- Holds an emergency stop button in the rear cover of a floor robot, sunk so that a wall can't press it when the robot backs up.
- Datum: the cover's outer face. The cover is 2 mm sheet with a round hole of 66.4 mm.
- The bumper's rear plane lies 11 mm outside the datum; the button's top must stay at least 3 mm inside that plane.
- Button: 16 mm panel type, for a 16.2 mm hole in a panel about 2 mm thick. The head is 30 mm across and its top stands 27 mm above the panel.
- Fingers must reach round the head to twist it free: 15 mm all round.
- Load: a hard slap with the palm, inward.
- The surround must be yellow.
- 600 needed each year.

The button's height sets the depth. With its seat 20 mm inside the cover's face, the head ends 7 mm outside that face, which is 4 mm short of the bumper plane.

The bore is 63 mm, so (63 - 30) / 2 = 16.5 mm is left for fingers. The head still stands 5.5 mm above the rim, where a palm reaches it.

The cup is turned from 6061 aluminium and painted yellow. Everything about it is round, and 600 pieces don't pay for a drawing tool.

A flange, 72 mm across and 1.5 mm thick, lies on the outside of the cover. A slap on the button therefore presses the flange home, and the adhesive under it only has to keep the cup from falling out, and from turning in its round hole when the head is twisted free.

The side wall is 1.5 mm. Below it a 45 degree cone narrows to a flat floor of 34 mm. The floor is 2 mm thick, as the button's nut expects, with the 16.2 mm hole in its middle.

The model, in build123d:

```python
"""Stop cup. The button stands on z = 0, and the cover's outer face, the datum, lies at z = 20. The flange lies on the outside of the cover, so that a blow on the button presses it home."""

from build123d import *

LEAD_IN = 0.5
COVER_T = 2
BUTTON_HOLE = 16.2
CUP_D, CUP_BORE, CUP_DEEP, CUP_FLOOR, CUP_FLANGE = 66, 63, 20, 34, (72, 1.5)  # the stop button's head lies 4 behind the bumper, 5.5 above the cup's rim, with 16.5 all round for fingers
CUP_TOP, CUP_CONE = CUP_DEEP + CUP_FLANGE[1], (CUP_BORE - CUP_FLOOR) / 2
CUP_OUTSIDE = [(CUP_FLOOR / 2 + 1, -COVER_T), (CUP_D / 2, (CUP_D - CUP_FLOOR) / 2 - 1 - COVER_T), (CUP_D / 2, CUP_DEEP), (CUP_FLANGE[0] / 2, CUP_DEEP), (CUP_FLANGE[0] / 2, CUP_TOP)]
CUP_INSIDE = [(CUP_BORE / 2 + LEAD_IN, CUP_TOP), (CUP_BORE / 2, CUP_TOP - LEAD_IN), (CUP_BORE / 2, CUP_CONE), (CUP_FLOOR / 2, 0), (BUTTON_HOLE / 2, 0), (BUTTON_HOLE / 2, -COVER_T)]
profile = CUP_OUTSIDE + CUP_INSIDE

with BuildPart() as part:
    with BuildSketch(Plane.XZ):
        Polygon(*profile, align=None)
    revolve(axis=Axis.Z)

result = part.part
```
